Four upright guide columns hang from a welded lifting cradle, and each needs a solid seat inside the cradle's sheet-metal saddle; that makes 240 a year. From the column's axis, a saddle wall stands 126 mm to one side and a rib 40 mm to another, both weldable. The column is 44.9 mm thick and ends in a spigot 39.96 mm in diameter and 44 mm long, with a tapped M10 cross hole 21 mm above its shoulder. The joint carries a bending moment of 0.8 kN·m, and a downward pull of 9 kN if the lift runs against its end stop. The four columns must hang parallel and level although the cradle distorts in welding, and a worn column must come out from below, with access to the cross screw from the side opposite the rib.

Sheet metal can't hold a bending column, so a solid S355 block, 160 x 80 x 50 mm, is sawn from bar and welded to wall and rib. It reaches from the wall to 34 mm past the axis, which leaves 14 mm of steel beyond the bore.

Bore and seat are cut after all welding, in one set-up for the four. That is what makes the columns parallel and level. The 40 mm bore takes the spigot. A 48 mm seat, 4 mm deep, gives the shoulder a fresh face, and a 0.5 mm chamfer clears the spigot's corner. Over the 40 mm of spigot that bear, the moment presses with about 6 x 800,000/(40 x 40²) = 75 MPa, easy for this steel.

An 11 mm cross hole at mid-height takes the M10 screw. That leaves only 0.5 mm of play all round, so the hole is drilled after the boring, square to the bore's axis and 21 mm above the finished seat. Under 9 kN its 58 mm² shears at about 155 MPa.

The model, in FreeCAD:

```python
"""Column block."""

import FreeCAD as App
import Part
from FreeCAD import Vector

CLEAR = {3: 3.4, 4: 4.5, 5: 5.5, 6: 6.6, 8: 9, 10: 11, 12: 13.5, 16: 17.5}  # clearance holes
COLUMN_X = 665
SPIGOT_D = 40
LEAD = 1
SADDLE_X = 535
SKIN_T = 4
BLOCK_L = 160
BLOCK_W = 80
BLOCK_H = 50
BLOCK_SEAT_D = 48
BLOCK_SEAT = 4

block = Part.makeBox(BLOCK_L, BLOCK_W, BLOCK_H, Vector(SADDLE_X + SKIN_T - COLUMN_X, -BLOCK_W / 2, -BLOCK_H / 2))
bottom = Vector(0, 0, -BLOCK_H / 2)
block = block.cut(Part.makeCylinder(SPIGOT_D / 2, BLOCK_H, bottom))
block = block.cut(Part.makeCylinder(BLOCK_SEAT_D / 2, BLOCK_SEAT, bottom))
block = block.makeChamfer(0.5, [
    edge for edge in block.Edges
    if isinstance(edge.Curve, Part.Circle)
    and edge.Curve.Radius < BLOCK_SEAT_D / 2 - LEAD
    and edge.Curve.Center.z < 0
])
block = block.cut(Part.makeCylinder(CLEAR[10] / 2, BLOCK_W, Vector(0, -BLOCK_W / 2, 0), Vector(0, 1, 0)))

result = block
Part.show(result)
```
